This is the lower member of a paving clamp's 1,200 mm jaw; it carries the gripping fingers. Heights count down from its top face, depths from the inner face of the 6 mm upright web that stands on it. "Front" is toward the stones.
- 24 fingers, 4 mm thick, at 50 mm pitch. Their tips lie 124 mm down and 24 mm behind the datum, and they lean back 15 degrees. Each has an M10 bolt 78 mm up from its tip, and must bend freely over the lowest 50 mm.
- Grip: 18.7 kN in all, sometimes on every second finger.
- Two posts, 40 x 44 mm, slide upright through the member 22 mm in front, 346 mm either side of the middle.
- Two M16 foot studs, 73 mm in front and 100 mm either side of the middle, adjustable in height.
- Two 8 mm plates stand on it, 41 mm either side of the middle, reaching about 60 mm forward.
- 300 a year.

Fingers, post guides, feet and plates can all share one sheet, which saves fitting and welding separate brackets. It is 10 mm S355MC, laser-cut and folded once, with a 12 mm inside radius. Plain S355 of this thickness may crack at that radius.

Behind the web the sheet turns down into the finger seat, leaning 15 degrees. The seat ends 55 mm above the fingertips, so the fingers can bend. From tips to fold the lever is about 126 mm: 18.7 kN x cos 15° x 126 mm = 2.3 kNm. Over 1,200 mm of 10 mm plate that is about 115 MPa, with a reserve for layers that bear unevenly.

In front of the web three tongues remain. The outer two have windows of 41 x 47 mm, which guide the posts with 1.5 mm of play along the jaw. The middle one ties the two upright plates together and has horns for the feet. Their M16 threads are cut straight into the plate, whose 10 mm gives five turns.

CAD program (OpenSCAD, mm):

```openscad
/*
Machine jaw bar.

The origin lies on the top face, at the web's inner face and midway along the jaw. The solid has x away from the stones, y up and z along the jaw;
the constants are places in the whole clamp, where Z is the height and Y runs along the jaw.
*/

$fn = 96;
eps = 0.5;

SIDES = [-1, 1];
LAYER_X = 15;
PAVER_W = 164;
ROW_PITCH = 140;
ROWS = 5;
LAYER_W = (ROWS - 1) * ROW_PITCH + PAVER_W;
MACHINE_EDGE = LAYER_X + LAYER_W / 2;
GUIDE_Z = 211;
MACHINE_SLIDE = [60, 90, 3, 550];
FOOT_X = 280;
FOOT_Y = 100;
JAW_L = 1200;
MACHINE_BAR_T = 10;  // thicker than the clamp's other jaw, whose finger seat has a back plate to brace it; this plate is S355MC, which folds to a radius of its thickness
MACHINE_BAR_R = 12;
FINGER_PITCH = 50;
FINGER_T = 4;
FINGER_BOLT = 78;
SEAT_START = 55;
FINGER_YS = [for (k = [0 : JAW_L / FINGER_PITCH - 1]) (k + 0.5) * FINGER_PITCH - JAW_L / 2];
MACHINE_TIP_Z = 42;
MACHINE_LEAN = 15;
WEB_X = 353;
WEB_Z = GUIDE_Z - MACHINE_SLIDE[1] / 2;
PUSH_X = 331;
PUSH_TUBE = [40, 3];
POST_Y = 346;
POST_GAP = 34;
POST_T = 5;
POST_PLAY = 1.5;
CLEAR = 11;  // M10

MACHINE_ORIGIN = [WEB_X, WEB_Z];
POST_W = PUSH_TUBE[0];
TIE_X = 295;
POST_OUTSIDE = POST_GAP + 2 * POST_T;

tab = PUSH_X - POST_W / 2 - 10;
foot = FOOT_X - WEB_X;
tie = [[eps, FOOT_Y + 22, 0], [foot - 20, FOOT_Y + 22, 18], [foot - 20, FOOT_Y - 16, 18], [TIE_X - WEB_X, 50, 15]];

function unit(v) = v / norm(v);
function xy(p) = [p[0], p[1]];

// The points of a tangent arc of radius r at the corner q, between its neighbours p and n.
function corner(p, q, n, r) =
    r == 0 ? [q] :
    let (
        a = unit(p - q),
        b = unit(n - q),
        half = acos(a * b) / 2,
        centre = q + unit(a + b) * r / sin(half),
        from = q + a * r / tan(half) - centre,
        start = atan2(from[1], from[0]),
        sweep = sign(cross(b, a)) * (180 - 2 * half),
        steps = ceil($fn * abs(sweep) / 360)
    )
    [for (i = [0 : steps]) centre + r * [cos(start + sweep * i / steps), sin(start + sweep * i / steps)]];

// A face from its corners, (x, y, corner radius).
module outline(points) {
    n = len(points);
    polygon([
        for (k = [0 : n - 1])
            each corner(xy(points[(k + n - 1) % n]), xy(points[k]), xy(points[(k + 1) % n]), points[k][2])
    ]);
}

// A place (x, z) on the jaw, from the fingertips: up along the fingers, and out behind their gripping face.
function on_seat(up, out) =
    let (s = sin(MACHINE_LEAN), c = cos(MACHINE_LEAN))
    [MACHINE_EDGE + up * s + out * c, MACHINE_TIP_Z + up * c - out * s] - MACHINE_ORIGIN;

// Where the plane at out behind the gripping face reaches the height y below the web.
function seat_corner(out, y) =
    let (p = on_seat(0, out))
    [p[0] + (y - p[1]) * tan(MACHINE_LEAN), y];

// The section of the folded sheet.
module folded() {
    inner = FINGER_T;
    outer = FINGER_T + MACHINE_BAR_T;
    outline([
        [0, 0, 0],
        [each seat_corner(outer, 0), MACHINE_BAR_R + MACHINE_BAR_T],
        [each on_seat(SEAT_START, outer), 0],
        [each on_seat(SEAT_START, inner), 0],
        [each seat_corner(inner, -MACHINE_BAR_T), MACHINE_BAR_R],
        [0, -MACHINE_BAR_T, 0]
    ]);
}

module tabs() {
    difference() {
        union() {
            // lower guides of the push-off bar's posts
            for (y = [-POST_Y, POST_Y])
                outline([[eps, y - 34, 0], [eps, y + 34, 0], [tab - WEB_X, y + 34, 6], [tab - WEB_X, y - 34, 6]]);
            // ties the anchor plates together, and carries the feet
            outline(concat(tie, [for (i = [len(tie) - 1 : -1 : 0]) [tie[i][0], -tie[i][1], tie[i][2]]]));
        }
        for (s = SIDES) {
            translate([foot, s * FOOT_Y])
                circle(d = 16);
            translate([PUSH_X - WEB_X, s * POST_Y])
                square([POST_W + 1, POST_OUTSIDE + 2 * POST_PLAY], center = true);
        }
    }
}

// Holes square through the finger seat.
module seat_holes(d, up, ys) {
    start = on_seat(up, 0);
    for (y = ys)
        translate([start[0], start[1], y])
            rotate([0, 90, -MACHINE_LEAN])
                cylinder(d = d, h = FINGER_T + MACHINE_BAR_T + 1);
}

difference() {
    union() {
        linear_extrude(JAW_L, center = true)
            folded();
        rotate([90, 0, 0])
            linear_extrude(MACHINE_BAR_T)
                tabs();
    }
    seat_holes(CLEAR, FINGER_BOLT, FINGER_YS);
}
```
